A robot's base has a deep pocket, in which a steel stop post stands. Chips and oil must stay out of the pocket. In a crash the post bends sideways, and the cover may be lost.

- Seat: a rebate in the deck, 86.4 × 82.4 mm with R16 corners, 3 mm deep, with a 5 mm ledge round the pocket. It reaches 63.2 mm behind the post's centre and 23.2 mm ahead.
- Post: 36 mm front to back and 14.5 mm across, centred in the width. Its front face is 0.2 mm from the pocket's front edge.
- The post widens to a 30 mm head, starting 9 mm above the deck. It is already screwed down when the cover goes on.
- Top flush with the deck.
- Must not stiffen the post.
- 300 a year.

The cover has to give way in a crash and shrug off oil, so I cut it from 3 mm nitrile rubber sheet, which also fills the rebate flush. A laser needs no die for 300 a year.

A closed hole would not pass over the 30 mm head. The notch therefore runs out through the front edge, and the cover slides in from behind, under the head and round the post. Little is left open by this, because the post's front face almost touches the pocket's edge.

The outline is 85.6 × 81.6 mm, 0.4 mm inside the rebate all round, and 4.6 mm of it lies on the ledge for adhesive. The notch is 15.3 mm wide, 0.4 mm clear of the post on each side, with R1 in its inner corners.

By itself, the cover stops all but the finest chips, but not oil: that runs down the 0.4 mm gap at the post's sides and back, and the 0.2 mm gap at its front. Once the cover is glued in, I therefore have these gaps and the 5 mm of open notch ahead of the post filled flush with a soft, oil-resistant silicone sealant, which is far too weak to stiffen the post. It is a neutral-curing one, because the acid from the common kind rusts steel.

The part in FreeCAD (millimetres):

```python
"""Stop cover."""

import FreeCAD as App
import Part
from FreeCAD import Vector

STOP_SIZE = (36, 30, 116)  # length and width of the head, and height over the pocket's floor
STOP_WAIST = 14.5
STOP_FOOT, STOP_CORNER = (62, 72, 20), 11  # it reaches out behind the head, where a key gets at the screws beside a bent waist
STOP_FOOT_X = (STOP_SIZE[0] / 2 - STOP_FOOT[0], STOP_SIZE[0] / 2)
STOP_PLAY = 0.2
STOP_WITHDRAW = 14  # unscrewed, it slides so far back from under the turret's disc, and lifts out
STOP_COVER, STOP_LEDGE, STOP_COVER_GAP = 3, 5, 0.4  # a flush rubber sheet keeps chips out of the pocket, and tears away in a crash


def panel(xs, ys, height, radius, inset=0.0):
    box = Part.makeBox(xs[1] - xs[0] - 2 * inset, ys[1] - ys[0] - 2 * inset, height, Vector(xs[0] + inset, ys[0] + inset, 0))
    return box.makeFillet(radius, [e for e in box.Edges if e.BoundBox.ZLength > height / 2])


def about(size, middle=0.0):
    return middle - size / 2, middle + size / 2


def stop_pocket(height, margin=0.0):
    """The pocket for the stop block, or an outline so far outside it."""
    return panel((STOP_FOOT_X[0] - STOP_WITHDRAW, STOP_FOOT_X[1]), about(STOP_FOOT[1]), height, STOP_CORNER + margin, -STOP_PLAY - margin)


def stop_cover_blank(height):
    """Its notch is open to the front, so that it slides in round the waist; silicone sealant then fills what stays open."""
    notch = panel((-STOP_SIZE[0] / 2, STOP_FOOT[0]), about(STOP_WAIST), height, 1, -STOP_COVER_GAP)
    return stop_pocket(height, STOP_LEDGE - STOP_COVER_GAP).cut(notch)


thickness = STOP_COVER

result = stop_cover_blank(thickness)
Part.show(result)
```
